To empty a parts washer, its owner puts a pail underneath and unscrews a plug with a spanner. The plug must seal again every time.

- Datum: the lower face of the steel port under the tank, 30 mm across.
- Port: G3/8 thread from 1.5 to 14.9 mm above the datum. Below the thread is a recess 22 mm across and 1.5 mm deep.
- Seal: an O-ring, 17 mm inside and 2 mm thick, sits in the recess and has to be squeezed to its depth.
- The tank's floor is level with the top of the thread. The plug may not stand above it.
- Torque: 10 N m.
- Fluid: mineral degreaser with grit, 152 mm deep at most.
- Pail: 250 mm tall, on a shelf whose edge is 315 mm below the datum.
- Production is 8,000 a year.

I make the plug from brass because it will not rust fast in a steel port that is opened only now and then. C360 cuts freely, and hexagon bar brings the spanner flats with it, so the plug is simply turned.

The head is 24 mm across flats and 8 mm high. Its flat face is 23.6 mm across, so it bridges the 22 mm recess and stops on the port's steel. That fixes the O-ring's squeeze at 0.5 mm whatever the torque.

Above the head, a relief 2.65 mm long and 14.7 mm across lets the threading tool run out, so the face can come fully home. At 10 N m the plug is pulled with about 10 / (0.2 x 0.0167) = 3,000 N. On the relief's 170 mm² that is 18 MPa.

The shank is 12 mm long and ends 2.9 mm below the tank's floor. A 1 mm chamfer helps it start by hand. Under the port, 315 - 8 leaves 307 mm for the pail.

The part in FreeCAD (millimetres):

```python
"""Drain plug, head down. z = 0 is the underside of its head; the datum, the port's lower face, is at z = 8."""

import math

import FreeCAD as App
import Part
from FreeCAD import Vector

G38 = 16.66
G38_ROOT = 14.9
PLUG_AF, PLUG_HEAD, STUD, RELIEF = 24, 8, 12, 2.65


def stud(d, root, shoulder, length, collar=0):
    """A pipe thread from its shoulder to its tip, with collar, relief and chamfer; it points down if length < 0."""
    s = 1 if length > 0 else -1
    neck = shoulder + s * collar
    return [*[(d / 2, shoulder), (d / 2, neck)] * bool(collar), (root / 2 - 0.1, neck), (root / 2 - 0.1, neck + s * RELIEF),
            (d / 2, neck + s * RELIEF), (d / 2, shoulder + length - s), (d / 2 - 1, shoulder + length)]


def hexagon(af, height):
    """A hexagon from z = 0, its corners chamfered at 30 degrees."""
    return [(af / 2 - 0.2, 0), (af / 2 + 2.4, 1.5), (af / 2 + 2.4, height - 1.5), (af / 2 - 0.2, height)]


points = [(0, 0), *hexagon(PLUG_AF, PLUG_HEAD), *stud(G38, G38_ROOT, PLUG_HEAD, STUD),
          (0, PLUG_HEAD + STUD)]
af = PLUG_AF

profile = Part.makePolygon([Vector(x, 0, z) for x, z in points + points[:1]])
part = Part.Face(profile).revolve(Vector(0, 0, 0), Vector(0, 0, 1), 360)

radius = af / math.sqrt(3)
corners = [Vector(radius * math.cos(math.radians(60 * i)), radius * math.sin(math.radians(60 * i)), -100)
           for i in range(6)]
prism = Part.Face(Part.makePolygon(corners + corners[:1])).extrude(Vector(0, 0, 200))

result = part.common(prism).removeSplitter()
Part.show(result)
```
